- Adds bearing length where a jack stand's latch shaft passes through each side of the collar.
- Shaft: hardened, 12 mm, turning in a hole of 12.5 mm that is finished in line through both sides.
- Collar side: structural steel, 3.42 mm thick, yielding at 355 MPa, with its outer face 16.1 mm from the stand's middle. This part sits on that face.
- Load: 14 kN a side from the shaft. At 1.5 times that, the mean bearing pressure must stay under yield.
- The shaft's bend begins 23.5 mm from the middle.
- A 3.5 mm hole for a chain lies 16 mm below the shaft's axis and must stay open.
- 120,000 a year.

At 1.5 times the load, each side takes 21 kN. On a 12 mm shaft at 355 MPa that needs 21,000 / (12 x 355) = 4.9 mm of length, and the collar alone has 3.42.

A ring of 2.66 mm brings the total to 6.08 mm and the pressure to about 290 MPa. It also ends 4.7 mm short of the shaft's bend.

The outer diameter is 21 mm. That leaves a wall of 4.25 mm round the hole, and 3.7 mm between the ring and the chain hole for a weld bead.

I use structural steel, S355, like the collar, because it welds well and yields at the same stress. The ring is pierced and blanked in one stroke with an undersize hole. Once it is welded on, the 12.5 mm hole is drilled through collar and rings together, so their small errors of position do not matter.

The part in FreeCAD (millimetres):

```python
"""Pivot ring."""

import FreeCAD as App
import Part
from FreeCAD import Vector

PAD_T = 2.66  # the ring's thickness: 12 gauge sheet
PIVOT_HOLE = 12.5
PIVOT_RING_D = 21

ring = Part.makeCylinder(PIVOT_RING_D / 2, PAD_T).cut(
    Part.makeCylinder(PIVOT_HOLE / 2, PAD_T + 2, Vector(0, 0, -1))
)

result = ring
Part.show(result)
```
